A small magnet must turn with the shaft of an angle sensor, close above a chip buried in resin. This part joins magnet to shaft. Heights are from the shaft's shoulder, toward the chip.

- Shaft: 5.2 mm across at the shoulder, then a 3.4 mm square, 3.4 mm long.
- Magnet: block 5 x 5 x 1.5 mm, underside at 3.6 mm, centred on the axis. It must not turn in its seat.
- Resin surface: at 6.3 mm. Nothing may touch it in normal use, and the magnet must still turn with the shaft if this part works loose.
- Room: radius 9.5 mm about the axis.
- Securing ring: 11 mm across, its top 1.5 mm below the shoulder.
- The magnetic field must pass undisturbed.
- No load but the magnet's own inertia; -40 to +105 °C. The sensor is set electrically after assembly, so any pole direction will do.
- 100,000 pieces a year.

With hardly any load, the part can be a plain moulding. PBT-GF30 is non-magnetic and stands the heat.

A press fit on the shaft would keep the thin hub under hoop stress and could split it. The bore is therefore a 3.5 mm square, 0.1 mm over the shaft's, and epoxy fills the play. The square still turns the part if the bond fails, though with up to 1.7° of play each way. The 7.4 mm hub leaves 1.2 mm of plastic outside the bore's corners.

The magnet lies in a 5.2 mm square pocket, 1.5 mm deep, flush with the top. The same drop of epoxy holds it. A 9.6 mm disc leaves 1.1 mm outside the pocket's corners, and a 1.2 mm floor carries the magnet round the bore.

The top is at 5.1 mm, 1.2 mm below the resin. If the carrier came loose it could lift only that far, and would still have 2.2 mm of its square engaged.

The model, in FreeCAD:

```python
"""Rotor. Slides onto the shaft's square and keys the magnet in a square pocket; one drop of epoxy holds both.

Z = 0 is the sensor's mounting face, 8.4 mm below the shaft's shoulder; Z rises toward the chip.
"""

import FreeCAD as App
import Part
from FreeCAD import Vector

SHAFT_SHOULDER = 8.4
SQUARE = 3.4
MAGNET_W, MAGNET_T, MAGNET_Z = 5, 1.5, 12
ROTOR_D, ROTOR_HUB_D, ROTOR_FLOOR = 9.6, 7.4, 1.2
GLUE = 0.1  # play of a glued seat

top = MAGNET_Z + MAGNET_T


def square_prism(width, z, height):
    return Part.makeBox(width, width, height, Vector(-width / 2, -width / 2, z))


rotor = Part.makeCylinder(ROTOR_D / 2, MAGNET_T + ROTOR_FLOOR, Vector(0, 0, MAGNET_Z - ROTOR_FLOOR))
rotor = rotor.fuse(Part.makeCylinder(ROTOR_HUB_D / 2, top - SHAFT_SHOULDER, Vector(0, 0, SHAFT_SHOULDER)))
rotor = rotor.removeSplitter()
rotor = rotor.cut(square_prism(MAGNET_W + 2 * GLUE, MAGNET_Z, MAGNET_T))
rotor = rotor.cut(square_prism(SQUARE + GLUE, 0, top))

result = rotor.removeSplitter()
Part.show(result)
```
